Leads run through each arm of a drone, from a plug at its inner end to a pod that is open to outside air. Where they leave the arm's fitting they need to be held, and damp must be kept from the plug's contacts.

- The opening is a round bore of 36.5 mm; the last 7 mm of its length are free.
- Two power leads of 3.5 mm pass through, 7 mm either side of the centre, as at the plug.
- A signal lead of 2 mm passes 2 mm from the centre, square to the line of the other two.
- The leads shake at up to 78 Hz; the piece carries nothing else.
- From -10 to 40 °C, in damp air.
- 1,200 a year, for next to nothing.

Holding three light leads and stopping damp air takes something soft that fills the bore, not something strong. Closed-cell foam does it, where open cells would let the damp through, and a steel-rule die cuts the disc and its three holes in one stroke, with no mould to pay for.

The disc is 36.3 mm across, so there is 0.1 mm all round for the sealant that beds it. Holes the size of the leads, 3.5 and 2 mm, would touch them with no squeeze: the disc would neither hold the leads nor keep damp from passing along them. So the holes are 3 and 1.5 mm, and press on each lead by 0.25 mm all round. They keep the plug's own spacing, and the leads run straight from the contacts without pulling on them.

At 4 mm it is thick enough to stand square in the bore, and uses little more than half of the free length.

The model, in CadQuery:

```python
"""Grommet. Holds the leads in the spigot's tail, and keeps the pod's damp from the contacts."""

import cadquery as cq

BOND = 0.1  # glue line
TUBE_PLAY = 0.3  # on the diameter, between the spigot's tail and the arm's tube that is bonded over it
TAIL_WALL = 0.8
ARM_LEAD_D, ARM_LEAD_Y, SIGNAL_D, SIGNAL_Z, GROMMET_T = 3.5, 7, 2, 2, 4
LEAD_GRIP = 0.25  # all round each lead, whose hole is cut so much under size
ARM_R = 20
ARM_WALL = 0.8
TAIL_D = 2 * (ARM_R - ARM_WALL) - TUBE_PLAY

result = (
    cq.Workplane("XY")
    .circle(TAIL_D / 2 - TAIL_WALL - BOND)
    .pushPoints([(0, -ARM_LEAD_Y), (0, ARM_LEAD_Y)])
    .circle(ARM_LEAD_D / 2 - LEAD_GRIP)
    .pushPoints([(-SIGNAL_Z, 0)])
    .circle(SIGNAL_D / 2 - LEAD_GRIP)
    .extrude(GROMMET_T)
)
```
